A round opening on the outside of each robot thigh shows the end of the knee drive and has to be closed for good, 60 times a year. The thigh's plastic shell has a flat round seat 109 mm across, level with the skin round it or proud of it, and a 96 mm opening through it; the drive's end, 84 mm across, lies 3 mm behind the face of that seat. Nothing loads the closure but knocks and handling indoors.

A plain disc is enough: 106 mm across, which leaves 1.5 mm of the seat bare all round, and 2 mm thick. It laps the seat by 5 mm round the opening, wide enough for a ring of glue. Nobody needs to get in here, so screws would only spoil the face.

A ring under the disc, 95.2 mm across and 2 mm wide, drops into the opening and centres the cap while the glue sets. Sintering holds ring and opening to about 0.3 mm either way, so a ring of 95.8 mm could be 0.4 mm too big for a small opening; this one has 0.2 mm left on the diameter even then. With a small ring in a large opening the cap can sit 0.7 mm off centre, which still leaves 0.8 mm of bare seat and about 4 mm of lap. The ring is only 1.2 mm deep, and the drive's end is smaller across, so they can't touch.

I sinter it in PA12, like the shell it is glued to, so that the two expand alike. A 1 mm chamfer breaks the outer edge, where knocks would chip it.

The part in FreeCAD (millimetres):

```python
"""Drum cap."""

import FreeCAD as App
import Part
from FreeCAD import Vector

LEAD_IN = 0.4
DRUM_CAP_D = 106
CAP_LAP = 5


def turned(*corners):
    """Revolves a half section of (diameter, z) corners; a third number chamfers the corner."""
    spots = [Vector(c[0] / 2, 0, c[1]) for c in corners]
    points = []
    for k, (corner, spot) in enumerate(zip(corners, spots)):
        if len(corner) > 2:
            for other in (spots[k - 1], spots[(k + 1) % len(spots)]):
                points.append(spot + (other - spot).normalize() * corner[2])
        else:
            points.append(spot)
    face = Part.Face(Part.makePolygon(points + [points[0]]))
    return face.revolve(Vector(0, 0, 0), Vector(0, 0, 1), 360)


def make_drum_cap():
    spigot = DRUM_CAP_D - 2 * CAP_LAP - 0.8  # ring and opening are both sintered, to 0.3 either way
    return turned(
        (0, 0),
        (spigot - 4, 0),
        (spigot - 4, -1.2),
        (spigot, -1.2, LEAD_IN),
        (spigot, 0),
        (DRUM_CAP_D, 0),
        (DRUM_CAP_D, 2, 1),
        (0, 2),
    )


result = make_drum_cap()
Part.show(result)
```
